- Keeps a knob's shaft from being pulled out of its bushing.
- Heights are from the circuit board's top.
- Shaft: 3.95 mm, with a groove 3.65 mm across and 0.4 mm wide, from z 5.38 to 5.78. Below the groove a cone narrows to 3.4 mm; the part goes on from that end, once.
- Bushing: a 45° conical seat that meets its 4 mm bore at z 5.9. The room under the seat is 4.8 mm across.
- At rest the shaft needs about 0.1 mm of free upward travel. It also turns, and moves 0.5 mm down.
- Pull: 98 N.
- Quantity: 500,000 a year.

A round wire suits a conical seat: the cone touches it on its outer shoulder and presses it inward, so a harder pull holds it tighter on the groove's floor instead of opening it.

The ring is one open coil of 0.35 mm spring steel wire, 3.65 mm inside, so it sits on the groove's floor. Outside it measures 4.35 mm, which leaves 0.17 mm a side to the cone at that height. Its top shoulder lies 0.1 mm below the seat, which gives the free travel and keeps it from rubbing as the shaft turns.

It covers 300°. The 60° gap lets it spread over the 3.95 mm shaft. The middle radius grows from 2.0 to 2.15 mm, a strain of 0.175 x (1/2.0 - 1/2.15) = 0.6 %, which hard-drawn spring wire survives. Coiling and cutting wire leaves no scrap.

CAD program (CadQuery, mm):

```python
"""Retaining ring."""

from math import sqrt
import cadquery as cq

BORE_D = 4
SEAT_Z = 5.9
FLOAT = 0.1
WIRE_D = 0.35
GROOVE_D = 3.65
RING_ARC = 300
RING_R = (GROOVE_D + WIRE_D) / 2
RING_Z = SEAT_Z - (RING_R - BORE_D / 2) - WIRE_D / sqrt(2) - FLOAT

result = (
    cq.Workplane("XZ")
    .moveTo(RING_R, RING_Z)
    .circle(WIRE_D / 2)
    .revolve(RING_ARC, (0, 0, 0), (0, 1, 0))
)
```
